Design the bottom plate of the camera head. The head turns on it, and its pan drive stands on it. Coordinates are from the pan axis, x across, y rearward.

- Above: a box 108 × 114 mm with 4 mm corners, M3 threads at (±50.5, ±50), and two 3 mm dowels at (±50.5, 25) whose distance may vary by 0.3 mm.
- Below: a bearing hub with a 37.96 mm spigot and four M3 screws on a 25 mm radius, at 45°.
- On top: a worm carrier with M4 threads at (-9, 39.5) and (20, 39.5) and a 4 mm dowel at (20.5, 26). It must swing slightly on that dowel to set the gear mesh. Worm thrust reaches 250 N. A small wire guide takes an M3 screw at (0, -43).

A fixed plinth, within 57 mm of the axis, lies 2 mm below; the hub turns in a well in it, of 34 mm radius. Pan torque peaks at 5 N m. Rain below, dry above. 100 a year.

Gear mesh and bearing hub both take their position from this plate, so it is milled, 6 mm 6061-T6, with its main holes cut in one set-up from below. Powder coat protects it outside. The top, the hub's seat, the counterbores and all holes are masked, since a coat of 0.06 to 0.1 mm on each wall would more than fill the spigot's 0.04 mm of play.

Six millimetres gives the M3 screws two diameters of thread and guides the hub's spigot in a 38 mm bore.

The carrier's dowel is pressed in and takes the worm's thrust directly. Its two M4 screws pass 5 mm holes, and that play lets the worm move about 0.3 mm each way for the mesh. Their heads would strike the plinth 2 mm below, so they sit in counterbores 2.5 mm deep. The box's own screws lie beyond the plinth's reach and need none. Sealant under the hub's flange and on the screws of hub, carrier and wire guide keeps the rain out; a gasket in the box's underside seals round the box's screws and dowels.

One box dowel enters a round 3 mm hole, the other a slot 3.6 mm long and 3.04 mm wide that points at the first. The slot absorbs the error in their distance and still carries the pan torque, 5 N m / 0.101 m = 50 N.

The part in build123d (millimetres):

```python
"""Head floor. The origin lies on the pan axis at ground level, so the plate's underside is at z = 570."""

import math
from build123d import *

CLEAR = {1.6: 1.8, 3: 3.4, 4: 4.5, 5: 5.5, 6: 6.6, 8: 9}
LEAD_IN = 0.5
TILT_Z = 629
BODY_W = 108
BODY_L = 114
BODY_R = 4
BODY_SIDE = 7
BODY_Z = 570
FLOOR_T = 6
FLOOR_TOP = BODY_Z + FLOOR_T
BODY_BOLT_X = (BODY_W - BODY_SIDE) / 2
FLOOR_BOLTS = [(s * BODY_BOLT_X, y) for y in (-50, 50) for s in (1, -1)]
FLOOR_DOWELS = [(s * BODY_BOLT_X, 25) for s in (1, -1)]
FLOOR_DOWEL = (3, 10)
FLOOR_SLOT = (3.6, 3.04)  # the floor takes the second dowel in a slot that points at the first, so that their distance may scatter
PAN_HUB_D = 38
PAN_HUB_BOLT_R = 25
DRIVER_BOLT = -43
MODULE = 0.8
TEETH = 50
WORM_PD = 12
CENTRES = (MODULE * TEETH + WORM_PD) / 2
BLOCK_Z = (-16, 11)
BLOCK_BOLTS = [(x, -13.5) for x in (9, -20)]
DOWEL_AT = (-20.5, 0)
DOWEL_D = 4
MESH_HOLE, MESH_COUNTERBORE = 5, (9, 2.5)  # the block swings on its dowel, 0.3 each way at the worm, which sets the mesh
DOWN = (Align.CENTER, Align.CENTER, Align.MAX)
X = Vector(1, 0, 0)
Z = Vector(0, 0, 1)


def ring_of(radius, count, start=0):
    return [(radius * math.cos(math.radians(start + k * 360 / count)), radius * math.sin(math.radians(start + k * 360 / count))) for k in range(count)]


def facing(point, way, x_way=None):
    """A place whose z axis points along way."""
    return Plane(point, x_dir=x_way, z_dir=way).location


def drill(places, diameter, depth):
    with Locations(*places):
        Cylinder(diameter / 2, depth, align=DOWN, mode=Mode.SUBTRACT)


def seat(places, diameter, depth):
    """A bore with a lead-in."""
    drill(places, diameter, depth)
    with Locations(*places):
        Cone(diameter / 2, diameter / 2 + LEAD_IN, LEAD_IN, align=DOWN, mode=Mode.SUBTRACT)


def pad(width, length, radius, z, mode=Mode.ADD, at=(0, 0)):
    """A rounded rectangle, extruded from and to along z."""
    with BuildSketch(Plane.XY.offset(min(z))) as sketch:
        with Locations(at):
            RectangleRounded(width, length, radius)
    extrude(sketch.sketch, abs(z[1] - z[0]), mode=mode)


def slot(place, length, width, depth):
    """A round-ended slot along the place's x axis."""
    with BuildSketch(Plane(place)) as sketch:
        SlotOverall(length, width)
    extrude(sketch.sketch, -depth, mode=Mode.SUBTRACT)


PAN_WHEEL_Z = FLOOR_TOP - BLOCK_Z[0]
PAN_DRIVE = facing((0, CENTRES, PAN_WHEEL_Z), Z, -X)
TILT_WHEEL_X = BODY_W / 2 - BODY_SIDE + BLOCK_Z[0]
TILT_DRIVE = facing((TILT_WHEEL_X, -CENTRES, TILT_Z), -X, Z)
PAN_BLOCK_BOLTS = [PAN_DRIVE * facing((*p, BLOCK_Z[0] - FLOOR_T), -Z) for p in BLOCK_BOLTS]
PAN_DOWEL, TILT_DOWEL = (drive * facing((*DOWEL_AT, BLOCK_Z[0] - wall), -Z) for drive, wall in ((PAN_DRIVE, FLOOR_T), (TILT_DRIVE, BODY_SIDE)))

with BuildPart() as floor:
    pad(BODY_W, BODY_L, BODY_R, (BODY_Z, FLOOR_TOP))
    seat([facing((0, 0, BODY_Z), -Z)], PAN_HUB_D, FLOOR_T)
    drill([(*p, FLOOR_TOP) for p in ring_of(PAN_HUB_BOLT_R, 4, 45) + [(0, DRIVER_BOLT)]], 3, FLOOR_T)
    drill(PAN_BLOCK_BOLTS, MESH_HOLE, FLOOR_T)
    drill(PAN_BLOCK_BOLTS, *MESH_COUNTERBORE)
    drill([PAN_DOWEL], DOWEL_D, FLOOR_T)
    drill([(*p, FLOOR_TOP) for p in FLOOR_BOLTS], CLEAR[3], FLOOR_T)
    drill([(*FLOOR_DOWELS[0], FLOOR_TOP)], FLOOR_DOWEL[0], FLOOR_T)
    slot(Pos(*FLOOR_DOWELS[1], FLOOR_TOP), *FLOOR_SLOT, FLOOR_T)

result = floor.part
```
